- Rear half of an air-driven vane motor; carries the shaft's rear bearing. Datum: rear face z0; angles from the top, clockwise as seen from behind.
- Chamber: 62 mm bore, rear wall z14.5, corner R3.
- Front housing: face z28.5, with a 65 mm recess to z32.5. A 65 x 1.5 mm O-ring in the recess's mouth, 67.3 mm wide to z30.6, seals on this part. Five M4 screws at r36.5 (0, 45, 135, 225, 315°), 3 mm dowel at 110°.
- Bearing 32 x 7 mm, z1 to z8; the 20 mm shaft floats in it.
- Partition: two 4 mm pegs, 2 mm long, 22.25 mm up and 4.3 mm either side; 182 N together.
- Scale ring: 56 mm bore, seated at z12. Six M3 screws at r35.5, every 60° from 30°; 3 mm dowel at 0°.
- Two stop clamps: 9 mm square nuts at r22.6 pull rearwards at z5, 2.5 kN each on this part; the stop blocks sit on its rear face at z0 and press forward as hard. Stop tongues run outside r20.5.
- M5 air fittings at ±20°, z21.5; 8 bar.
- 1,500 a year.

Nearly every interface is round and shares one axis, so the part is turned from 6061 and then drilled from both faces and, for the two air ports, from the side.

The chamber wall runs on into a 65 mm spigot. Its end seats at z32.5, while the outer rim stops 0.15 mm short of the front housing. The screws therefore close the seam inside the chamber and not the rim. The chamber's mouth has no chamfer, which would let air past the motor's seals.

As the shaft floats, the bearing's outer ring is held by a press seat of 31.985 mm.

The 40.5 mm rear boss is undercut to 35.6 mm, which leaves a lip 5 mm thick for the clamp nuts. The stop blocks press on the lip's rear face as hard as the nuts pull, so the clamps squeeze the lip and don't pull on the wall behind it. A nut bears on about 18 mm² of the lip, where 2.5 kN gives about 140 MPa; 6061-T6 yields at about 275 MPa. Behind the undercut, 1.8 mm of wall remains round the bearing.

Each M5 port ends in a 2 mm hole into the chamber. The peg holes are 4.25 mm wide and 2.3 mm deep, so the pegs don't bottom.

The model, in CadQuery:

```python
"""Rear housing. Z runs from its rear face toward the front housing, and X to the top, where the angles start."""

import math
import cadquery as cq

PILOT_PLAY = 0.04  # on the diameter of every spigot
EDGE, LEAD_IN = 0.3, 0.5
HOUSING_D = 83
RING_L = 12
REAR_L = 16.5
FRONT_AT = RING_L + REAR_L
BEARING_D = 32
BEARING_W = 7
BEARING_RELIEF_D, SHAFT_WAY_D = 28, 20.6
PRESS_SEAT_D = BEARING_D - 0.015  # N7 for the rear bearing
REAR_BEARING_AT = 1
BOSS_D = 40.5
LIP_T = 5
UNDERCUT_D, RING_PILOT_D, GROOVE_FLOOR = 35.6, 56, 10.5
RING_SCREW_R, RING_SCREW_ANGLES = 35.5, range(30, 360, 60)
DOWEL_R, DOWEL_D, DOWEL_L, DOWEL_OUT = 35.5, 3, 16, 1.5
DOWEL_IN = DOWEL_L - DOWEL_OUT - RING_L
DOWEL_SEAT_D = DOWEL_D - 0.03
CHAMBER_AT, CHAMBER_D, CHAMBER_W, CHAMBER_CORNER, HUB_D = 27.5, 62, 26, 3, 27
JOINT_D = 65
JOINT_L = 4
JOINT_GAP = 0.15  # the rims stand apart: the spigot's end is the only seat, so the screws shut the seam in the chamber's wall
JOINT_DOWEL_ANGLE = 110  # it lines up the halves before the partition's pegs enter
HOUSING_SCREW_R = 36.5
HOUSING_SCREW_ANGLES = (45, 135, 225, 315)
PEG_R = (CHAMBER_D + HUB_D) / 4  # where the air's force on the partition acts
PEG_Y = 4.3
PEG_HOLE_D = 4.25
PEG_HOLE_L = 2.3
VANE_PORT_AT = 21.5
VANE_PORT_ANGLE = 20
SPOT_D, SPOT_R = 9, 40.8
PORT_THREAD_L = 5.5
VANE_PORT_L = 7
NOZZLE_D = 2
THREADS = {3: (2.5, 0.5), 4: (3.3, 0.7), 5: (4.2, 0.8), 10: (9, 1)}
RING_THREAD_L = 8.4
HOUSING_THREAD_L = 8.2


def polar(r, angle):
    return r * math.cos(math.radians(angle)), r * math.sin(math.radians(angle))


def on_circle(r, angles):
    return [polar(r, a) for a in angles]


PEGS = [(PEG_R, -PEG_Y), (PEG_R, PEG_Y)]
CHAMBER_REAR = CHAMBER_AT - CHAMBER_W / 2
BEARING_SEAT = REAR_BEARING_AT + BEARING_W
REAR_FACE, JOINT_DOWEL = FRONT_AT - JOINT_GAP, polar(HOUSING_SCREW_R, JOINT_DOWEL_ANGLE)
REAR_OUTSIDE = [(BOSS_D, 0, LEAD_IN), (BOSS_D, GROOVE_FLOOR), (RING_PILOT_D - PILOT_PLAY, GROOVE_FLOOR, EDGE), (RING_PILOT_D - PILOT_PLAY, RING_L),
                (HOUSING_D, RING_L, LEAD_IN), (HOUSING_D, REAR_FACE, EDGE), (JOINT_D - PILOT_PLAY, REAR_FACE), (JOINT_D - PILOT_PLAY, FRONT_AT + JOINT_L, EDGE)]
REAR_INSIDE = [(PRESS_SEAT_D, 0, LEAD_IN), (PRESS_SEAT_D, BEARING_SEAT), (BEARING_RELIEF_D, BEARING_SEAT), (BEARING_RELIEF_D, BEARING_SEAT + 0.6),
               (SHAFT_WAY_D, BEARING_SEAT + 0.6), (SHAFT_WAY_D, CHAMBER_REAR), (CHAMBER_D, CHAMBER_REAR, -CHAMBER_CORNER), (CHAMBER_D, FRONT_AT + JOINT_L)]


def half_section(outside, inside):
    """The sketch that is revolved into a turned piece."""
    points = outside + inside[::-1]
    corners = [(d / 2, z) for d, z, *_ in points]
    sketch = cq.Sketch().polygon(corners + corners[:1])
    for d, z, edge in (p for p in points if len(p) == 3):
        sketch.reset().vertices(cq.selectors.NearestToPointSelector((d / 2, z, 0)))
        sketch = sketch.chamfer(edge) if edge > 0 else sketch.fillet(-edge)
    return sketch.reset()


def turned(outside, inside):
    return cq.Workplane("XZ").placeSketch(half_section(outside, inside)).revolve(360, (0, 0, 0), (0, 1, 0))


def drilled(d, depth):
    """A blind hole down from the origin, with the point of a 140 degree drill."""
    tip = d / 2 * math.tan(math.radians(20))
    return turned([(d, -depth), (d, 0)], [(0, -depth - tip), (0, 0)])


def drill_depth(d, thread_l):
    return thread_l + 1.5 * THREADS[d][1] + 0.1


def tapped(d, thread_l, depth=None):
    """A tapped blind hole down from the origin."""
    core, depth = THREADS[d][0], depth or drill_depth(d, thread_l)
    tip = core / 2 * math.tan(math.radians(20))
    return turned([(core, -depth), (core, -thread_l), (d, -thread_l), (d, 0)], [(0, -depth - tip), (0, 0)])


def face_at(z, side):
    """The plane of an end face that looks toward the front housing (1) or the rear (-1)."""
    return cq.Plane(origin=(0, 0, z), xDir=(1, 0, 0), normal=(0, 0, side))


def radial(r, angle, z):
    """A plane on a circle round the axis, with its Z pointing outward."""
    return cq.Plane(origin=(*polar(r, angle), z), xDir=(0, 0, -1), normal=(*polar(1, angle), 0))


def holes(tool, plane, points):
    """Copies of a hole's solid at points of a plane."""
    return cq.Workplane(plane).pushPoints(points).eachpoint(lambda loc: tool.val().moved(loc), True)


undercut = (
    cq.Workplane("XY", origin=(0, 0, LIP_T))
    .circle(HOUSING_D / 2)
    .circle(UNDERCUT_D / 2)
    .extrude(GROOVE_FLOOR - LIP_T)
)
ring_thread, housing_thread = tapped(3, RING_THREAD_L), tapped(4, HOUSING_THREAD_L)
dowel_hole, joint_dowel_hole = drilled(DOWEL_SEAT_D, DOWEL_IN + 0.8), drilled(DOWEL_SEAT_D, DOWEL_L / 2 + 0.8)
peg_holes = cq.Workplane(face_at(CHAMBER_REAR, 1)).pushPoints(PEGS).circle(PEG_HOLE_D / 2).extrude(-PEG_HOLE_L)
port = (
    cq.Workplane("XY")
    .circle(SPOT_D / 2)
    .extrude(2)
    .union(tapped(5, PORT_THREAD_L, VANE_PORT_L))
    .union(drilled(NOZZLE_D, SPOT_R - CHAMBER_D / 2 + 1))
)

part = (
    turned(REAR_OUTSIDE, REAR_INSIDE)
    .cut(undercut)
    .cut(holes(ring_thread, face_at(RING_L, -1), on_circle(RING_SCREW_R, RING_SCREW_ANGLES)))
    .cut(holes(dowel_hole, face_at(RING_L, -1), [(DOWEL_R, 0)]))
    .cut(holes(housing_thread, face_at(REAR_FACE, 1), on_circle(HOUSING_SCREW_R, (0, *HOUSING_SCREW_ANGLES))))
    .cut(holes(joint_dowel_hole, face_at(REAR_FACE, 1), [JOINT_DOWEL]))
    .cut(peg_holes)
)
for side in (-1, 1):
    part = part.cut(holes(port, radial(SPOT_R, side * VANE_PORT_ANGLE, VANE_PORT_AT), [(0, 0)]))

result = part
```
